- Closes the upper thigh cuff of a walking exoskeleton round the inner side of the leg. The wearer or a helper opens it with one hand.
- Datum: the middle of the cuff's rigid band on the outer side of the thigh.
- Rear buckle: 88 mm behind and 79 mm inward. Front buckle: 74 mm ahead and 27 mm inward. Both have slots 27 × 4 mm.
- With its pad, a standard thigh reaches 144 mm inward. The strap must let out by another 80 mm for thicker legs.
- The pad slides along the strap by its keeper, a sewn bridge 10 mm wide and 3.2 mm high inside, over both layers of the strap: 101 mm ahead and 103 mm inward.
- Load: the leg pushes with up to 400 N at peak hip torque, about 200 N in each end of the strap.
- Daily opening, sweat, washing.
- 40 a year.

Hook-and-loop webbing closes at any length and opens with one pull where nothing lies over it, so the strap needs no separate fastener. It is 25 mm wide, which leaves 1 mm each side in the slots, and 1.5 mm thick, so 200 N is only 5 MPa.

One end folds through the rear buckle and is sewn down over about 30 mm, so the strap can't be lost. The other runs round the thigh, through the front buckle and back onto itself.

The total length is about 695 mm, of which 289 mm is the returning tail. Let out by 80 mm, 209 mm still overlap, and 173 mm of that grip, for about 36 mm stand off where the tail rises over the pad's keeper. At the buckle the two layers share the 200 N, so the hook and loop then carries about 100/(173 × 25) = 0.02 MPa in shear. A short tail would hold a standard leg but leave too little grip on a thick one.

The tail closes over the pad's keeper, so that one pull opens all of it. Under a keeper that holds both layers the pull would end there, and some 80 mm up to the front buckle would stay closed. The keeper's designer is therefore asked to lower it from 3.2 to 1.6 mm inside, so that it holds only the layer on the leg. The tail is drawn to suit, with a rise of 1.7 mm that clears the keeper's 1 mm of fabric across its whole width. The pad is slid into place while the tail is open; once closed, the tail keeps it there.

The part in build123d (millimetres):

```python
"""Large cuff strap."""

import math
from collections import namedtuple
from build123d import *

def sin(angle):
    return math.sin(math.radians(angle))


def cos(angle):
    return math.cos(math.radians(angle))


def polar(radius, angle):
    return radius * cos(angle), radius * sin(angle)


CLEARANCE = {3: 3.4, 4: 4.5, 5: 5.5, 6: 6.6}
Strip = namedtuple("Strip", "start heading steps thick width")
CUFF_SIZES = {"large": (69, 64, 38, 69), "medium": (57, 58, 50, 31), "small": (49, 52, 38, 49)}
CUFF_W = 40
CUFF_FLAT = 28
CUFF_SCREW = 14
BAND_T = 3  # 70 MPa in the large band at the rated torque, 180 at the peak
WING_L, BAND_WRAP = 14, 80
STRAP_W, WEBBING_T, LAP_GAP = 25, 1.5, 0.1
SEAM_WRAP, TAIL_WRAP = 35, 55  # how far the sewn end and the hook-and-loop tail lie on the strap's rear arc
BUCKLE_T, BUCKLE_SCREW = 1, 8  # from the band's end
BUCKLE_FOLD = 13.7
KEEPER_RISE, KEEPER_CREST = 1.7, 20  # how far the tail rises over the pad's keeper, 10 wide and 1 thick, and the radius on top


def k_factor(strip, radius):
    return 0.38 if radius <= strip.thick else 0.43 if radius <= 3 * strip.thick else 0.5


def stations(strip):
    """Where each step begins in the flat, and where the last one ends."""
    marks = [0]
    for step in strip.steps:
        bent = isinstance(step, tuple)
        marks.append(marks[-1] + (math.radians(abs(step[0])) * (step[1] + k_factor(strip, step[1]) * strip.thick) if bent else step))
    return marks


def on_strip(strip, s, z=0, depth=0):
    """The plane at a place of the flat: x along the strip, z into its thickness."""
    at, marks = Pos(strip.start) * Rot(0, 0, strip.heading), stations(strip)
    at *= Pos(min(s, 0), 0)
    for step, begin, end in zip(strip.steps, marks, marks[1:]):
        share = min(max((s - begin) / (end - begin), 0), 1)
        if isinstance(step, tuple):
            radius = step[1] + strip.thick if step[0] > 0 else -step[1]
            at *= Pos(0, radius) * Rot(0, 0, step[0] * share) * Pos(0, -radius)
        else:
            at *= Pos(step * share, 0)
    return Plane(at * Pos(max(s - marks[-1], 0), depth, z) * Rot(-90, 0, 0))


def strip_section(strip):
    marks = stations(strip)
    spans = list(zip(strip.steps, marks, marks[1:]))
    with BuildSketch() as section:
        with BuildLine():
            for depth in (0, strip.thick):
                for step, begin, end in spans:
                    points = [on_strip(strip, s, 0, depth).origin for s in (begin, (begin + end) / 2, end)]
                    ThreePointArc(*points) if isinstance(step, tuple) else Line(points[0], points[2])
            for s in (0, marks[-1]):
                Line(on_strip(strip, s).origin, on_strip(strip, s, 0, strip.thick).origin)
        make_face()
    return section.sketch


def bent(strip, holes=()):
    """A strip as bent, with holes (along, across, diameter, and a slot's travel)."""
    with BuildPart() as part:
        extrude(strip_section(strip), amount=strip.width / 2, both=True)
        for s, z, d, *travel in holes:
            with BuildSketch(on_strip(strip, s, z, strip.thick / 2)):
                SlotCenterToCenter(*travel, d) if travel else Circle(d / 2)
            extrude(amount=strip.thick / 2 + 0.5, both=True, mode=Mode.SUBTRACT)
    return part.part


def turn_back(way, slant, gap=2 * WEBBING_T):
    """The steps of webbing that folds round a bar and comes down onto itself, and the length that the coming down takes."""
    span = (gap - LAP_GAP) / (1 - cos(slant))
    radius = (span - WEBBING_T) / 2
    return [(way * 180, gap / 2), (way * slant, radius), (-way * slant, radius)], span * sin(slant)


def cuff_screws(*places):
    return [(0, place + way * CUFF_SCREW) for place in places for way in (-1, 1)]


def cuff_band(size):
    """The rigid band, from behind the leg, round its outer side, to the wing in front; each end carries a buckle."""
    radius, _, *wing = CUFF_SIZES[size]
    start = Vector(-CUFF_FLAT / 2, radius + BAND_T) + Vector(polar(radius + BAND_T, 270 - BAND_WRAP)) - Vector(polar(WING_L, -BAND_WRAP))
    strip = Strip((start.X, start.Y), -BAND_WRAP, [WING_L, (BAND_WRAP, radius), CUFF_FLAT, tuple(wing), WING_L], BAND_T, CUFF_W)
    return strip, [(stations(strip)[2] + CUFF_FLAT / 2, z, CLEARANCE[4]) for _, z in cuff_screws(0)]


def buckle_screws(band):
    return BUCKLE_SCREW, stations(band)[-1] - BUCKLE_SCREW


BUCKLE_TURN, BUCKLE_REACH = turn_back(1, 30)


def strap_arcs(size):
    """Centre, inner radius and angle of the strap's arcs behind and in front of the leg."""
    band, (radius, _, wing_angle, _) = cuff_band(size)[0], CUFF_SIZES[size]
    inner_side, arcs = 2 * (radius + BAND_T) + WEBBING_T, []
    for screw, way, angle in zip(buckle_screws(band), (-1, 1), (BAND_WRAP, wing_angle)):
        end = on_strip(band, screw + way * (BUCKLE_FOLD + BUCKLE_REACH), 0, WEBBING_T - BUCKLE_T / 2).origin
        outer = (inner_side - end.Y) / (1 + cos(angle))
        arcs.append((Vector(end.X - way * outer * sin(angle), inner_side - outer), outer - WEBBING_T, 180 - angle))
    return arcs


def over_keeper(angle, radius):
    """The steps of the tail round the front arc; in the middle it lifts off and closes over the pad's keeper."""
    reach = radius - KEEPER_CREST
    slant = math.degrees(math.acos(reach / (reach + KEEPER_RISE)))
    half = [(angle / 2 - slant, radius), reach * sin(slant) / cos(slant)]
    return [*half, (2 * slant, KEEPER_CREST), *half[::-1]]


def cuff_strap(size):
    """Sewn into the rear buckle, it runs round the leg, through the front buckle and far back onto itself."""
    (behind, rear, rear_angle), (before, front, front_angle) = strap_arcs(size)
    flat, lap = before.X - behind.X, WEBBING_T + LAP_GAP
    start = behind + Vector(polar(rear + lap + WEBBING_T, 90 + rear_angle - SEAM_WRAP))
    steps = [(SEAM_WRAP, rear + lap), *BUCKLE_TURN[::-1], BUCKLE_REACH, (-rear_angle, rear), flat, (-front_angle, front), BUCKLE_REACH, *BUCKLE_TURN,
             *over_keeper(front_angle, front + lap), flat, (TAIL_WRAP, rear + lap)]
    return Strip((start.X, start.Y), 180 + rear_angle - SEAM_WRAP, steps, WEBBING_T, STRAP_W), []


size = "large"

result = bent(*cuff_strap(size))
```
